Two air cylinders lie in line on one axis in a rotary gripper. This piece parts them, centres their housings on each other and carries the rear bearing of a spindle that passes through. Distances run rearward from the piece's front face.

- Both housings are bored 26 mm and meet at 3.5 mm.
- In front lies a 0.5 mm retaining ring, bore 17. Behind, a shoulder at 5.855 narrows the bore to 22. The piece must be clamped between them without play. The ring's thickness may be out by 0.025 either way, and the depth of each housing's seat by 0.01.
- Bearing 10 x 19 x 5, from 0 to 5.
- Spindle 9.99 mm, turning, ending at 8.5.
- An air inlet opens into the 22 mm bore at 7.3.
- The rear piston must come to rest on this piece at 9.0, with 251 N; its face is flat outside 10 mm diameter.
- Up to 8 bar on either side, with no leak to the other side or out at the joint.

Quantity: 400 a year.

The clamping sets the main length. At 5.93 mm the disc stands 0.075 proud of its room, so the housings' screws nip it and the retaining ring together. I hold that length to 0.02 either way. With the ring's 0.025 and the housings' 0.01 each, the errors can add up to 0.065, so the nip is at least 0.075 - 0.065 = 0.01. A disc of 5.9 mm would stand only 0.045 proud, and the same errors would leave 0.02 of play.

The disc is 25.96 mm across and spans the joint, so it centres both housings. One O-ring groove lies on each side of the joint.

A nose of 16 mm diameter carries on to 9.0 as the piston's stop: 251 N / 105 mm² = 2.4 MPa. It leaves a 3 mm ring of space in the 22 mm bore for the incoming air, and holds the spindle's O-ring inside.

It is turned from 7075-T6 bar. Outside, bearing seat and seal grooves are cut in one chucking, because any error between them would tilt the spindle or offset the housings. It is anodised with its fits masked.

CAD program (CadQuery, mm):

```python
"""Partition. Parts the two drives, centres the cylinder on the housing and carries the rear bearing."""

import cadquery as cq

EDGE = 0.3
GROOVE_W = 2
GROOVE_H = 1.3
FINE_W = 1.4
FINE_H = 0.8
TRACK_D = 9.99
TRACK_HOLE = 10.2
PARTITION_SEAT_D = 26
PARTITION_D = 25.96
PARTITION_L = 5.93  # 0.075 more than its room, as the errors of the clamped set can add up to 0.065
PARTITION_NOSE_D, PARTITION_NOSE_L, PARTITION_CONE_D, PARTITION_CONE_L = 16, 3.07, 21, 1.5
PARTITION_SEALS, PARTITION_SEAL_AT = (1.2, 3.9), 6.2
REAR_BEARING, REAR_SEAT_D, PARTITION_RELIEF_D = (10, 19, 5), 18.99, 16.5  # 6800, open, in an M7 seat


def turned(profile):
    """Revolves a profile of (diameter, distance) about the Z axis."""
    points = [(d / 2, s) for d, s in profile]
    return cq.Workplane("XZ").polyline(points).close().revolve(360, (0, 0), (0, 1))


def ring_groove(d_from, d_to, at, width):
    return turned([(d_from, at), (d_to, at), (d_to, at + width), (d_from, at + width)])


PARTITION_END = PARTITION_L + PARTITION_NOSE_L
PARTITION_OUTSIDE = [(PARTITION_D - EDGE, 0), (PARTITION_D, EDGE), (PARTITION_D, PARTITION_L - EDGE), (PARTITION_D - EDGE, PARTITION_L),
                     (PARTITION_CONE_D, PARTITION_L), (PARTITION_NOSE_D, PARTITION_L + PARTITION_CONE_L), (PARTITION_NOSE_D, PARTITION_END - EDGE), (PARTITION_NOSE_D - 2 * EDGE, PARTITION_END)]
PARTITION_INSIDE = [(REAR_SEAT_D + 2 * EDGE, 0), (REAR_SEAT_D, EDGE), (REAR_SEAT_D, REAR_BEARING[2]), (PARTITION_RELIEF_D, REAR_BEARING[2]),
                    (PARTITION_RELIEF_D - 2 * EDGE, REAR_BEARING[2] + EDGE), (TRACK_HOLE, REAR_BEARING[2] + EDGE), (TRACK_HOLE, PARTITION_END)]

partition = turned(PARTITION_OUTSIDE + PARTITION_INSIDE[::-1])
for at in PARTITION_SEALS:
    partition = partition.cut(ring_groove(PARTITION_SEAT_D - 2 * FINE_H, PARTITION_SEAT_D, at, FINE_W))
partition = partition.cut(ring_groove(TRACK_D, TRACK_D + 2 * GROOVE_H, PARTITION_SEAL_AT, GROOVE_W))

result = partition
```
